One thumb push of 7 mm must free both beaters of a hand mixer, and this part carries it from the button to the shafts. Take the midpoint between the two shaft tips (3.4 mm across, 32 mm apart) as datum: the button's axis is 14.5 mm ahead, with a 4 mm socket 5.5 mm deep opening downward at 58 mm up. Guides of 7.4 x 4 mm lie on that axis at 17 and 43 mm up, the upper one open to the rear through a slot 3.1 mm wide, and a return spring, 5.4 mm inside, stands on a seat 16 mm down. The seat has a 4.2 mm square hole on the axis, free to 11 mm below the seat's top. Each shaft needs 4.3 mm of travel and holds with up to 18 N; the thumb may push with 60 N. The speed lever has a ring of 11.4 mm bore, its axis fore and aft at 50.5 mm up, its front face 1.6 mm behind the datum, with a 3.2 mm gap below only at off: the part must be barred by it at every other setting.

Pushing both shafts at once would add their holds together, so the two toes are stepped. With their draft, one starts 1.2 mm above its shaft and the other 2.5 mm. The later one still moves its beater 7 - 2.5 = 4.5 mm, enough to clear the spring.

I mould it in acetal, which slides dry in plastic guides. A 7 x 3.6 mm stem runs up to a 3.8 mm pin for the button. Below, a 3 mm fork spreads to the toes, which reach back over the shafts and carry gussets because the push is 14.5 mm off their line. A 3.8 mm peg keeps the return spring upright.

An arm from the stem ends in a bolt 2.3 mm wide and 2.4 mm high, which rests inside the lever's ring. At off it drops through the gap. At any other setting it meets the ring after about 0.4 mm, before a toe touches a shaft. The mould parts down the middle of stem and fork.

The part in CadQuery (millimetres):

```python
"""Ejector. The origin lies on the button's axis, 14.5 mm ahead of the midpoint between the shaft tips and 27.5 mm below it; x points back, z up."""

import cadquery as cq

DRAFT = 0.5
PLAY = 0.1
CENTRES = 32
TIP_Z = 27.5
BUTTON_X = -14.5
BUTTON_Z = 78
BUTTON_H = 16
CAP_T = 2
TENON_D = 4
TENON_L = 5
STEM_X, STEM_Y, GUIDE_Z, TOE_Z, STAGGER, PEG_D, SEAT_Z = 7, 3.6, 44, TIP_Z + 1, 1.4, 3.8, 11.5
CAP_Z = BUTTON_Z + BUTTON_H - 1 - CAP_T
LEVER_X = 7
LEVER_Z = 78
CAM_T = 3.1
LOCK_H = 5.4
BOLT_W = 2.3
BOLT_H = 2.4
BOLT_R = 4

# A stem and a fork, whose two toes free one beater after the other. The spring under it keeps it up against the button
wide, shoulder = CENTRES / 2 + 3.5, CAP_Z - TENON_L - 0.5
fork = (
    cq.Workplane("YZ")
    .polyline([(-wide, TOE_Z), (wide, TOE_Z), (wide, TOE_Z + 10), (3, GUIDE_Z - 3), (-3, GUIDE_Z - 3), (-wide, TOE_Z + 10)])
    .close()
    .extrude(1.5, both=True, taper=1)
)
stem = (
    cq.Workplane("YZ")
    .moveTo(0, (TOE_Z + shoulder) / 2)
    .rect(STEM_Y, shoulder - TOE_Z)
    .extrude(STEM_X / 2, both=True, taper=DRAFT)
)
tenon = cq.Workplane("XY", origin=(0, 0, shoulder - 1)).circle(TENON_D / 2 - PLAY).extrude(TENON_L + 1)
peg = cq.Workplane("XY", origin=(0, 0, TOE_Z + 1)).circle(PEG_D / 2).extrude(-(TOE_Z - SEAT_Z + 3.5))
result = fork.union(stem).union(tenon).union(peg)

for y, z in ((-CENTRES / 2, TOE_Z + PLAY), (CENTRES / 2, TOE_Z + STAGGER)):  # toes, with gussets
    toe = (
        cq.Workplane("YZ")
        .moveTo(y, z + 1.3)
        .rect(6.4, 2.6)
        .extrude(3.5 - BUTTON_X, taper=DRAFT)
    )
    root_h = TOE_Z + 8 - z
    gusset = (
        cq.Workplane("YZ", origin=(1, 0, 0))
        .moveTo(y, z + 2 + root_h / 2)
        .rect(2.4, root_h)
        .workplane(offset=1 - BUTTON_X)
        .moveTo(y, z + 2.5)
        .rect(2, 1)
        .loft()
    )
    result = result.union(toe).union(gusset)

ring, top = LEVER_X - LOCK_H - BUTTON_X, LEVER_Z - BOLT_R + BOLT_H / 2  # an arm whose bolt lies in the lever's ring
arm = (
    cq.Workplane("YZ", origin=(1, 0, 0))
    .moveTo(0, top + 0.2 - 12 / 2)
    .rect(BOLT_W + 2 * 0.2, 12)
    .workplane(offset=ring - 0.4 - 1)
    .moveTo(0, top + 0.05 - 4.5 / 2)
    .rect(BOLT_W + 2 * 0.05, 4.5)
    .loft()
)
bolt = (
    cq.Workplane("YZ", origin=(ring - 0.4, 0, 0))
    .moveTo(0, top - BOLT_H / 2)
    .rect(BOLT_W, BOLT_H)
    .extrude(LOCK_H - CAM_T)
)
result = result.union(arm).union(bolt)
```
